- Hangs a battery board upright inside a robot's base, facing the rear, where a dealer changes the cells.
- Datum: underside of the roof plate it hangs from, and the conduit axis through that plate; x runs rearward.
- Plate: M4 threads at x -10, y ±30.
- An 18 mm cable bundle comes down the axis. Part of it goes forward past the board with plugs fitted, the largest 30 x 12 x 9 mm.
- Board: 82 x 84 mm, centre 80 mm down, on M3 pillars at ±36.5 mm across and ±37.5 mm up and down. With cells it weighs about 0.12 kg.
- Plate, bracket and board are lowered together through an opening 84 mm wide, from x -31 to x 24, its front corners rounded to 6.5 mm.
- 500 a year.

One flange to screw up and one web to carry the board make an angle: 3 mm DC01 steel, laser cut, bent once, zinc plated. At 3 mm the sheet takes M3 threads for the pillars directly, without press nuts.

The web is 83 mm wide, which just passes the 84 mm opening, with 0.3 mm each side at the rounded front corners, and hangs 124 mm, past the lowest pillars at 117.5 mm. It stands 26 mm ahead of the conduit axis, leaving the board's room behind it.

A 56 x 24 mm window above the board lets leads go forward with their plugs on; it is sized for a rubber grommet. Its upper edge is 11.5 mm down, clear of the 3 mm bend. The flange has a bay of 14 mm radius round the axis for the cable bundle.

CAD program (build123d, mm):

```python
"""Board bracket."""

from collections import namedtuple
from build123d import *

DOWN = (Align.CENTER, Align.CENTER, Align.MAX)
LEAD_IN = 0.5
PITCH = {3: 0.5, 4: 0.7, 5: 0.8, 6: 1}  # ISO 261 coarse
CLEARANCE = {3: 3.4, 4: 4.5, 5: 5.5, 6: 6.6, 8: 9}  # ISO 273 medium
COUNTERBORE = {3: 6, 4: 7.5, 5: 11, 6: 11}  # that for M5 takes a washer
SUNK_HEAD = 2.24  # ISO 10642: head over thread
REAM_STOCK = 0.2
Holes = namedtuple("Holes", "kind face at d depth through pitch step", defaults=(False, 0, 0))


def face(normal, at):
    """A face of a piece, square to an axis; points on it are given as (x, y), (y, z) or (x, z)."""
    return normal, at


def spots(holes):
    """The mouth of each hole, its z pointing out of the piece."""
    (sign, axis), at = holes.face
    normal = Vector(*[float(sign + "1") * (axis == name) for name in "XYZ"])
    return [Plane({"X": (at, u, v), "Y": (u, at, v), "Z": (u, v, at)}[axis], z_dir=normal).location for u, v in holes.at]


def tapped(on, at, d, depth, through=False, pitch=None):
    return Holes("tap", on, at, d, depth, through, pitch or PITCH[d])


def clear(on, at, thread, depth, counterbore=0):
    return Holes("clear", on, at, thread, depth, True, step=counterbore)


def core_depth(holes):
    return holes.depth + (0 if holes.through else 0.6 if holes.kind == "ream" else 2 * holes.pitch)


def cut(*patterns):
    """Takes patterns of holes out of the piece that is being built."""
    for holes in patterns:
        with Locations(*spots(holes)):
            d = CLEARANCE[holes.d] if holes.kind in ("clear", "sunk") else holes.d
            Cylinder(d / 2, holes.depth, align=DOWN, mode=Mode.SUBTRACT)
            if holes.kind == "tap" and not holes.through:
                Cylinder((d - holes.pitch) / 2, core_depth(holes), align=DOWN, mode=Mode.SUBTRACT)
            if holes.kind == "ream" and not holes.through:
                Cylinder(round(d - REAM_STOCK, 1) / 2, core_depth(holes), align=DOWN, mode=Mode.SUBTRACT)
            if holes.step:
                Cylinder(COUNTERBORE[holes.d] / 2, holes.step, align=DOWN, mode=Mode.SUBTRACT)
            if holes.kind == "sunk":
                head = SUNK_HEAD * holes.d / 2
                Cone(1, head, head - 1, align=DOWN, mode=Mode.SUBTRACT)
            if holes.kind == "seat":
                Cone(d / 2 - LEAD_IN, d / 2 + LEAD_IN, 2 * LEAD_IN, align=DOWN, mode=Mode.SUBTRACT)


def both_sides(*points):
    return [(x, side * y) for x, y in points for side in (1, -1)]


BRACKET_SCREWS = both_sides((-10, 30))  # from the conduit's axis
BRACKET_T, BRACKET_BEND, BRACKET_W, BRACKET_H, BRACKET_X, BRACKET_FLANGE, BRACKET_BAY = 3, 3, 83, 124, -26, 24, 28
BOARD_DROP = 80
BOARD_SCREWS = [(x, y) for x in (-36.5, 36.5) for y in (-37.5, 37.5)]
BRACKET_FACE = face("+X", BRACKET_X + BRACKET_T)
STANDOFF_TAPS = tapped(BRACKET_FACE, [(x, y - BOARD_DROP) for x, y in BOARD_SCREWS], 3, BRACKET_T, True)
GROMMET_SIZE, GROMMET_R, GROMMET_DROP = (56, 24), 8, 23.5  # the leads pass here with their plugs on
BRACKET_HOLES = clear(face("-Z", -BRACKET_T), BRACKET_SCREWS, 4, BRACKET_T)

with BuildPart() as bracket:
    with BuildSketch(Plane.XZ) as side:
        inner, tip = BRACKET_X + BRACKET_T, BRACKET_X + BRACKET_FLANGE
        Polygon((BRACKET_X, 0), (BRACKET_X, -BRACKET_H), (inner, -BRACKET_H), (inner, -BRACKET_T), (tip, -BRACKET_T), (tip, 0), align=None)
        fillet(side.vertices().sort_by_distance((inner, -BRACKET_T, 0))[0], BRACKET_BEND)
        fillet(side.vertices().sort_by_distance((BRACKET_X, 0, 0))[0], BRACKET_BEND + BRACKET_T)
    extrude(amount=BRACKET_W / 2, both=True)
    Cylinder(BRACKET_BAY / 2, BRACKET_T, align=DOWN, mode=Mode.SUBTRACT)  # the harness passes here
    with BuildSketch(Plane.YZ.offset(BRACKET_X)):
        with Locations((0, -GROMMET_DROP)):
            RectangleRounded(*GROMMET_SIZE, GROMMET_R)
    extrude(amount=BRACKET_T, mode=Mode.SUBTRACT)
    cut(BRACKET_HOLES, STANDOFF_TAPS)

result = bracket.part
```
